A fixed axle carries one hub-motor wheel of an indoor robot. The wheel turns round it, and the robot's swing arm grips its inner end. Places are in mm along the axis from the tyre's middle, outward positive.

- Inner bearing 20 x 42 x 12, from -26 to -14; outer bearing 15 x 32 x 9, from 15 to 24. The hub must pull off outward with the outer bearing.
- The stator has a 22 mm bore and seats at -6, with four M4 screws on a 35 mm circle.
- The arm grips from -90 to -60, in a slot 20.05 wide between faces 17 apart, above and below.
- Three leads of 2.2 mm and one of 2.5 mm run from the stator's outer side, near +8, to the inner end. An oval rubber grommet, 9.5 x 13 mm outside, guards them where they enter the axle, and a nylon bushing for a 10 mm hole, 8.4 mm inside, where they leave it.
- Loads: 600 N upward at the tyre's middle; 12 Nm of motor torque, which the arm must take up.
- Indoors; 40 a year.

The wheel overhangs the arm by 60 mm, so bending rules: 600 N × 60 mm = 36 Nm. On the gripped section, 20 mm round with flats 17 apart and a 10 mm bore (about 655 mm³), that is 55 MPa. 42CrMo4 carries this easily, and the bore can stay wide enough for all four leads.

It is turned from both ends, then milled. The flats lie above and below, and pass the 12 Nm into the arm by shape instead of friction. A 44 mm flange, 5 mm thick, takes the stator's screws, and a 26 mm shoulder stops the inner bearing.

The two bearing seats are ground in line. The inner one is 0.012 over size, to hold its ring. The outer one is 0.02 under, so the bearing slides off with the hub, and 0.3 mm of room behind it keeps the closed hub from squeezing the bearings.

The leads enter by a 9.5 x 13 mm slot between stator and outer bearing.

The part in CadQuery (millimetres):

```python
"""Axle."""

import math
import cadquery as cq

AXLE_D, AXLE_FLATS, AXLE_BORE, AXLE_END, AXLE_SHOULDER = 20, 17, 10, -92, -60
INNER_BEARING, INNER_AT = (20, 42, 12, 27), -26  # 6004 2RS C3: bore, outside, width, inner ring
OUTER_BEARING, OUTER_AT = (15, 32, 9, 20.4), 15  # 6002 2RS C3
FLANGE_D, FLANGE_AT, FLANGE_T, STATOR_PILOT, STATOR_PCD = 44, -11, 5, 22, 35
LEAD_SLOT, LEAD_SLOT_AT = (9.5, 13), 7.2
LEAD_IN = 0.5


def tan(a):
    return math.tan(math.radians(a))


SIDES = (1, -1)


def chamfered(points):
    """A lathe profile from (diameter, z) corners; a third number chamfers that corner."""
    plain, out = [cq.Vector(p[0] / 2, p[1]) for p in points], []
    for k, p in enumerate(points):
        near = (plain[k - 1], plain[(k + 1) % len(plain)])
        out += [plain[k] + (v - plain[k]).normalized() * p[2] for v in near] if len(p) > 2 else [plain[k]]
    return [(v.x, v.y) for v in out]


def turned(points):
    return cq.Workplane("XZ").polyline(chamfered(points)).close().revolve(360, (0, 0, 0), (0, 1, 0))


INNER_TO, OUTER_TO, FLANGE_TO = INNER_AT + INNER_BEARING[2], OUTER_AT + OUTER_BEARING[2], FLANGE_AT + FLANGE_T
SLIDE = 0.04  # clearance of what slides in
TIGHT = 0.012
PUSHED = 0.02
END_PLAY = 0.3  # behind the outer bearing, so that closing the hub squeezes neither
AXLE_BORE_TO = LEAD_SLOT_AT + 3
AXLE_PROFILE = [
    (AXLE_BORE, AXLE_END, 0.8), (AXLE_D - SLIDE, AXLE_END, 1), (AXLE_D - SLIDE, INNER_AT - 1),  # shank
    (AXLE_D + TIGHT, INNER_AT), (AXLE_D + TIGHT, INNER_TO), (26, INNER_TO, 0.3), (26, FLANGE_AT),  # inner bearing and its shoulder
    (FLANGE_D, FLANGE_AT, LEAD_IN), (FLANGE_D, FLANGE_TO, LEAD_IN), (STATOR_PILOT - SLIDE, FLANGE_TO), (STATOR_PILOT - SLIDE, 0, LEAD_IN),  # stator
    (AXLE_D, 0), (AXLE_D, OUTER_AT - END_PLAY, 0.3), (OUTER_BEARING[0] - PUSHED, OUTER_AT - END_PLAY), (OUTER_BEARING[0] - PUSHED, OUTER_TO, LEAD_IN),  # outer bearing
    (0, OUTER_TO), (0, AXLE_BORE_TO + AXLE_BORE / 2 / tan(70)), (AXLE_BORE, AXLE_BORE_TO),  # cable bore
]

flats = (
    cq.Workplane("XY", origin=(0, 0, AXLE_END))
    .pushPoints([(0, sy * (AXLE_FLATS / 2 + 2)) for sy in SIDES])
    .rect(AXLE_D, 4)
    .extrude(AXLE_SHOULDER - AXLE_END)
)
lead_slot = (
    cq.Workplane("XZ", origin=(0, 0, LEAD_SLOT_AT))
    .slot2D(LEAD_SLOT[1], LEAD_SLOT[0], 90)
    .extrude(-AXLE_D)
)
stator_screws = (
    cq.Workplane("XY", origin=(0, 0, FLANGE_AT + FLANGE_T / 2))
    .polarArray(STATOR_PCD / 2, 45, 360, 4)
    .circle(4 / 2)
    .extrude(4, both=True)
)

axle = turned(AXLE_PROFILE).cut(flats).cut(lead_slot).cut(stator_screws)

result = axle
```
